This part connects a gas spring to the end plate of a folding wing. Measured from the axis of its 10 mm pin, the plate's face is 26 mm away and reaches 32 mm above and 36 mm below. The spring ends in a fork with a slot 10 mm wide and 32 mm deep, whose floor lies 20 mm from the pin's axis. With the wing down the spring pushes square onto the plate with 1,940 N; as the wing folds, the push turns through 90 degrees, until 1,600 N point along the plate toward its lower edge and the spring lies above the pin. It is exposed to rain and dust. Two serve each machine, so 24 are made a year.

The fork sweeps a quarter turn round the pin, so the lug has to stay within 20 mm of the pin's axis, where the slot ends, on every side the spring visits. I keep it 15 mm from the pin at the tip and along the upper edge.

The lower edge is free, and that is where the folded spring pushes. The outline therefore spreads on that side only, to 30 mm below the pin at the weld. The root is 45 mm long and takes 1,600 N × 26 mm = 42 N m at about 15 MPa.

Plate of 8 mm leaves 1 mm each side in the slot, and the pin presses on it with 1,940 / (10 × 8) = 24 MPa. It is laser-cut from S355 and welded on edge. The hole is 10.2 mm, so the pin goes in by hand.

CAD program (build123d, mm):

```python
"""Spring lug. Stands on the ear of the wing's cap and takes the gas spring's clevis."""

import math
from build123d import *

BEAM = (120, 120, 5)
LIGHT = 8
BEAM_Z = 240
BEAM_TOP = BEAM_Z + BEAM[0] / 2
HINGE_X = 1500
HINGE_RISE = 40
FOLD = 100
HINGE_Z = BEAM_TOP + HINGE_RISE
GAS_EYE = 10.2
GAS_EYE_R = 15
SPRING_CRANK = (125, -102)


def polar(r, angle):
    return r * math.cos(math.radians(angle)), r * math.sin(math.radians(angle))


def outline(*corners):
    """A polygon; a third number rounds that corner."""
    with BuildSketch() as shape:
        with BuildLine():
            Polyline(*[c[:2] for c in corners], close=True)
        make_face()
        for x, y, r in (c for c in corners if len(c) == 3):
            fillet(shape.vertices().sort_by_distance((x, y, 0))[0], r)
    return shape.sketch if shape.sketch.faces()[0].normal_at().Z > 0 else Sketch([-shape.sketch.faces()[0]])


SPRING_PIN, FOLDED_PIN = (polar(SPRING_CRANK[0], SPRING_CRANK[1] + angle) for angle in (0, FOLD))
SPRING_TOP = (HINGE_X + SPRING_PIN[0], HINGE_Z + SPRING_PIN[1])

r, reach = GAS_EYE_R, HINGE_X - SPRING_TOP[0]
with BuildPart() as lug:
    with BuildSketch():
        add(outline((reach, r), (-r, r, r - 1), (-r, 2 - r, r - 1), (reach, -2 * r)))
    extrude(amount=LIGHT)
    Hole(GAS_EYE / 2)

result = lug.part
```
